Under a titrator's working cup, a stepper motor spins two disc magnets, 15 mm across and 8 mm thick, one north up and one south up, which drag round a stir bar 20 mm long inside the cup. This part holds the magnets on the motor's shaft. From the motor's mounting face the 5 mm shaft, with a flat, reaches up 24 mm; bracket and screw heads take the first 4 mm, and a fixed plastic cover begins at 33 mm. The bar lies at 63 mm, so the magnets should be as high as possible. Speed is 1,100 rpm, and torque 0.02 N m, with peaks of 0.05. The space is dry. Make 200 a year.

The pull falls quickly with distance, so the magnets lie flush with the top face and that face runs 3 mm under the cover. The body must not short-circuit their field, which excludes steel; aluminium is turned, and the bore reamed in line with it.

The disc is 44 mm across and 10 mm thick. Its two pockets are 15.25 mm wide and 8 mm deep, milled 25 mm apart, close to the bar's 20 mm length. That leaves 2.4 mm of metal to the bore, 1.9 mm at the rim and a 2 mm floor. At 1,100 rpm an 11 g magnet pulls outward with about 2 N, which the pocket's wall takes; glue only keeps it down.

A 16 mm hub, 12 mm long, reaches down the shaft, where an M3 set screw bears on the flat.

CAD program (FreeCAD, mm):

```python
"""Magnet rotor. z = 0 is the hub's lower end, 8 mm above the motor's mounting face; the magnets' pockets open upward."""

import math
import FreeCAD as App
import Part
from FreeCAD import Vector

X = Vector(1, 0, 0)
Z = Vector(0, 0, 1)
NEMA17_SHAFT = 5
ROTOR_D = 44
ROTOR_T = 10
ROTOR_HUB = 16
ROTOR_H = 22
MAGNET_R = 12.5
STIR_MAGNET = (15, 8)


def polar(r, angle):
    return r * math.cos(math.radians(angle)), r * math.sin(math.radians(angle))


def circle_of(count, r, start=0):
    return [polar(r, start + 360 * k / count) for k in range(count)]


def bores(d, depth, way, spots):
    return [Part.makeCylinder(d / 2, depth, Vector(*spot), way) for spot in spots]


ROTOR_HOLES = dict(shaft=bores(NEMA17_SHAFT, ROTOR_H, Z, [(0, 0, 0)]),
                   grub=bores(3, ROTOR_HUB / 2 - 1.5, -X, [(ROTOR_HUB / 2, 0, 5)]),
                   magnets=bores(STIR_MAGNET[0] + 0.25, STIR_MAGNET[1], -Z, [(*spot, ROTOR_H) for spot in circle_of(2, MAGNET_R, 90)]))


def every(holes):
    return [bore for group in holes.values() for bore in group]


def drill(piece, holes):
    """Cuts a piece's holes; threads stand at their major diameter."""
    for bore in every(holes):
        piece = piece.cut(bore)
    return piece


lead_in = Part.makeCone((ROTOR_HUB - 1) / 2, ROTOR_HUB / 2, 0.5)
hub = Part.makeCylinder(ROTOR_HUB / 2, ROTOR_H - ROTOR_T - 0.5, Vector(0, 0, 0.5))
disc = Part.makeCylinder(ROTOR_D / 2, ROTOR_T, Vector(0, 0, ROTOR_H - ROTOR_T))

part = lead_in.multiFuse([hub, disc]).removeSplitter()
part = drill(part, ROTOR_HOLES)

result = part
Part.show(result)
```
